Dry dust is wiped off solar glass by soft strips on a roller that turns at 430 rpm, and crews replace them when they are worn. The strips are held by a 4 mm cord in slots along the roller, which is 46 mm across: each slot is a 6.6 mm bore, centred 18.2 mm from the axis, with a 3.2 mm mouth, and two equal strips lie end to end, 1 mm apart, on one cord of 2,235.5 mm. The axis runs 65.5 mm above the glass, and the strips should overlap it by 10 mm to allow for sag and wear; they must not scratch, and 8,000 are fitted in new machines each year.

Microfibre cloth picks up dry dust without scratching. A web 1 mm thick is cut on a steel-rule die, and one long edge is folded round the cord and sewn.

The fold makes the bead that holds the strip: 4 mm of cord and two layers of cloth are 6 mm, which slides in the 6.6 mm bore but cannot pass the 3.2 mm mouth. Where the two layers leave through the mouth they are 2.1 mm thick, so they do not jam.

The hem runs on to 14 mm from the cord's middle. The mouth ends at 4.8 mm, so the seam lies outside the slot, where its thread adds nothing to the bead.

From the cord to the tip the strip measures 57.3 mm. With the slot's 18.2 mm that is a radius of 75.5 mm, the 10 mm of overlap. Each strip is 1,117 mm long, and its free corners are rounded to 3 mm.

CAD program (FreeCAD, mm):

```python
"""Wiper. Microfibre of 345 g/m2; its hem lies round the cord, on the z axis."""

import math
import FreeCAD as App
import Part
from FreeCAD import Vector

MODULE_L = 2278
SWEPT_D = 151
CORE_Y = 20
BEAD_D = 6
CORD_R = 18.2
WIPER_T = 1
CORD_D, HEM_L, HEM_GAP = BEAD_D - 2 * WIPER_T, 14, 0.1  # the cloth is hemmed round a plain cord, and stitched outside the slot
ROLLER_FLOAT = 1.5
CORE_L = MODULE_L - 2 * CORE_Y - ROLLER_FLOAT


def polar(r, angle):
    return Vector(r * math.cos(math.radians(angle)), r * math.sin(math.radians(angle)), 0)


def bend(start, heading, radius, turn):
    """Points at the start, middle and end of an arc that leaves start along heading; a positive turn is to the left."""
    side = math.copysign(90, turn)
    centre = start + polar(radius, heading + side)
    return start, centre + polar(radius, heading - side + turn / 2), centre + polar(radius, heading - side + turn)


STRIP_L, STRIP_W = CORE_L - 1, SWEPT_D / 2 - CORD_R
WIPER_L, WIPER_CORNER = (STRIP_L - 1) / 2, 3  # two lengths of cloth share a cord
HEM_TURN = math.degrees(math.acos((2 * WIPER_T + HEM_GAP / 2) / math.hypot(CORD_D / 2 + 2 * WIPER_T, WIPER_T)) - math.atan2(WIPER_T, CORD_D / 2 + 2 * WIPER_T))
HEM_NECK = polar(CORD_D / 2 + 2 * WIPER_T, HEM_TURN).y + polar(WIPER_T, HEM_TURN).x  # from the cord's middle to where the two layers meet

faces = []
ends = []
for out in (0, WIPER_T):  # the cloth's inner face, then its outer one
    first = Vector(STRIP_W, HEM_GAP / 2 + out, 0)
    point, heading = Vector(HEM_NECK, HEM_GAP / 2 + out, 0), 180
    edges = [Part.LineSegment(first, point).toShape()]
    neck = 2 * WIPER_T - out, -HEM_TURN
    for radius, turn, straight in ((*neck, WIPER_T), (CORD_D / 2 + out, 180 + 2 * HEM_TURN, WIPER_T), (*neck, HEM_L - HEM_NECK)):
        start, middle, end = bend(point, heading, radius, turn)
        heading += turn
        point = end + polar(straight, heading)
        edges.append(Part.Arc(start, middle, end).toShape())
        edges.append(Part.LineSegment(end, point).toShape())
    faces.append(edges)
    ends.append((first, point))
edge_side, hem_side = [Part.LineSegment(inner, outer).toShape() for inner, outer in zip(*ends)]

profile = Part.Face(Part.Wire(faces[0] + [hem_side] + faces[1][::-1] + [edge_side]))
wiper = profile.extrude(Vector(0, 0, WIPER_L))
corners = [e for e in wiper.Edges if e.CenterOfMass.x > STRIP_W - 0.01 and e.BoundBox.ZLength < 0.01]
wiper = wiper.makeFillet(WIPER_CORNER, corners)

result = wiper
Part.show(result)
```
